Design the clockwise propeller (seen from above) of a folding quadcopter of about 154 g; two go on each drone, 400,000 a year. It sits on a drive stub 5.3 mm long, at its foot 5 mm in diameter with flats 4 mm apart; round and flats lean in by 0.6° a side toward the top. Take the stub's top as z 0. A 1.7 × 5 mm pan-head screw, head 3.2 mm across, must bite 3.8 mm into the stub. In hover it lifts 0.38 N at 5,100 rpm, at most 0.58 N at 6,300, for no more than 6.5 mN m. The motor's housing reaches 21 mm from the axis, up to z -4.3. Folded, a propeller of the other hand lies parallel at the same height, its axis 21.5 mm aside and 35.6 mm along; the pair must stay within 195 mm in length. It will hit walls and fingers.

Slow air costs least power, so the propeller should be large: 135 mm across, which makes the folded pair 171 mm long. Polypropylene bends on a strike and springs back. Moulding gives the twist for nothing.

The two blades are widest 21.5 mm from the axis, about 22 mm, and stand at 19° there and 12° near the tip. That width is a hair more than the distance to the folded neighbour. The twist puts the trailing edge some 7.5 mm below the leading edge, so the two can lap without touching. The blades thin from 2 mm at the hub to 0.9 mm at the tip, with edges of about 0.8 mm along most of their length.

The hub is 8.2 mm across and stands 5.7 mm above the stub, which lifts the blades clear of the motor's housing. A 4.6 mm recess takes the screw's head down to a 1.2 mm web. The socket has 0.1 mm of play. Sunk arrows show the sense of turn.

CAD program (CadQuery, mm):

```python
"""Propeller CW."""

import cadquery as cq

DRAFT, RIB_DRAFT = 1, 0.6
PLAY = 0.1
BIG_CLEAR = 1.9
SCREW_FLOOR = 1.2
SEAT_DIAMETER = 5
SEAT_FLATS = 4
SEAT_SHOULDER = 7.8
SEAT_TOP = 12.8
PROP_RADIUS, PROP_TOP, LEADING_EDGE, HUB_DIAMETER, HUB_RECESS = 67.5, 18.5, 6.4, 8.2, 4.6
BLADE_CORNERS = [(LEADING_EDGE, 61, 20), (5.3, PROP_RADIUS, 2.4), (-3.7, PROP_RADIUS, 5.5), (-15.9, 21.5, 5), (-LEADING_EDGE, 4.5, 4)]
BLADE_STEP, BLADE_FRONT, BLADE_EDGE = 7.6, 8, 0.65
BLADE_SECTIONS = [(-8, 1.3, 1.3, 1.3, 2.0), (-10.8, 1.1, 3.1, 1.5, 1.8), (-15, 0.9, 6.8, 1.8, 1.5), (-17.5, 0.8, 9.7, 1.8, 1.3), (-16, 0.7, 8.8, 1.6, 1.2),
                  (-13.6, 0.7, 7.5, 1.35, 1.1), (-11.5, 0.7, 6.2, 1.1, 1.05), (-9.4, 0.7, 5, 0.9, 1.0), (-7.4, 0.7, 4, 0.7, 0.95), (-5.4, 0.7, 3.2, 0.5, 0.9)]
ARROW_DEPTH, RECESS_CHAMFER = 0.25, 0.3


def blade_stations():
    """Along y from tip to tip: y, and the top of the section at its left end, middle and right end, and its thickness."""
    rows = []
    for k, (rear, front_drop, rear_drop, camber, thick) in enumerate(BLADE_SECTIONS):
        arc = [(rear, -rear_drop), ((rear + BLADE_FRONT) / 2, camber - (front_drop + rear_drop) / 2), (BLADE_FRONT, -front_drop)]
        rows.append((k * BLADE_STEP, arc, thick))
    return [(-y, [(-x, z) for x, z in reversed(arc)], thick) for y, arc, thick in reversed(rows[1:])] + rows


def blade_sheet():
    """Both twisted, cambered blades, before their outline is cut. z = 0 is the top of the hub."""
    sections = []
    for y, (left, middle, right), thick in blade_stations():
        under = [(left[0], left[1] - BLADE_EDGE), (middle[0], middle[1] - thick), (right[0], right[1] - BLADE_EDGE)]
        section = (
            cq.Workplane("XZ", origin=(0, y, 0))
            .moveTo(*left)
            .threePointArc(middle, right)
            .lineTo(*under[2])
            .threePointArc(under[1], under[0])
            .close()
        )
        sections.append(section.val())
    return cq.Workplane(obj=cq.Solid.makeLoft(sections))


def blade_plan(start, end):
    corners = BLADE_CORNERS + [(-x, -y, radius) for x, y, radius in BLADE_CORNERS]
    plan = (
        cq.Workplane("XY", origin=(0, 0, start))
        .polyline([corner[:2] for corner in corners])
        .close()
        .extrude(end - start)
    )
    for x, y, radius in corners:
        plan = plan.edges(cq.selectors.NearestToPointSelector((x, y, (start + end) / 2))).fillet(radius)
    return plan


def sense_arrows(start, end):
    arrow = (
        cq.Workplane("XY", origin=(0, 0, start))
        .moveTo(-4.7, 7.1)
        .threePointArc((-2.3, 9.2), (1, 10))
        .lineTo(0.9, 10.7)
        .lineTo(2.8, 9.6)
        .lineTo(0.9, 8.6)
        .lineTo(1, 9.2)
        .threePointArc((-2.2, 8.6), (-4.7, 7.1))
        .close()
        .extrude(end - start)
    )
    return arrow.union(arrow.rotate((0, 0, 0), (0, 0, 1), 180))


def make_propeller_cw():
    top, foot = SEAT_TOP - PROP_TOP, SEAT_SHOULDER - PROP_TOP
    sheet = blade_sheet()
    arrows = sense_arrows(-1.9, 1).cut(sheet.translate((0, 0, -ARROW_DEPTH)))

    # "YX" looks down, so the hub and its recess narrow downwards
    hub = cq.Workplane("YX", origin=(0, 0, -1.1)).circle(HUB_DIAMETER / 2).extrude(-1.1 - foot, taper=DRAFT)
    recess = (
        cq.Workplane("YX", origin=(0, 0, 0.5))
        .circle(HUB_RECESS / 2)
        .extrude(0.5 - (top + SCREW_FLOOR), taper=DRAFT)
    )
    recess_chamfer = (
        cq.Workplane("XZ")
        .polyline([
            (0, -RECESS_CHAMFER - 0.2),
            (HUB_RECESS / 2 - 0.1, -RECESS_CHAMFER - 0.2),
            (HUB_RECESS / 2 + RECESS_CHAMFER + 0.4, 0.3),
            (0, 0.3),
        ])
        .close()
        .revolve(360, (0, 0, 0), (0, 1, 0))
    )
    screw_hole = cq.Workplane("XY", origin=(0, 0, top - 1)).circle(BIG_CLEAR / 2).extrude(1 - top)
    two_flats = (
        cq.Sketch()
        .circle((SEAT_DIAMETER + PLAY) / 2)
        .rect(SEAT_FLATS + PLAY, 2 * (SEAT_DIAMETER + PLAY), mode="i")
    )
    seat = (
        cq.Workplane("XY", origin=(0, 0, foot - 0.3))
        .placeSketch(two_flats)
        .extrude(top - (foot - 0.3), taper=RIB_DRAFT)
    )

    return (
        sheet.intersect(blade_plan(-12, 1))
        .cut(arrows)
        .union(hub)
        .cut(recess)
        .cut(recess_chamfer)
        .cut(screw_hole)
        .cut(seat)
    )


result = make_propeller_cw()
```
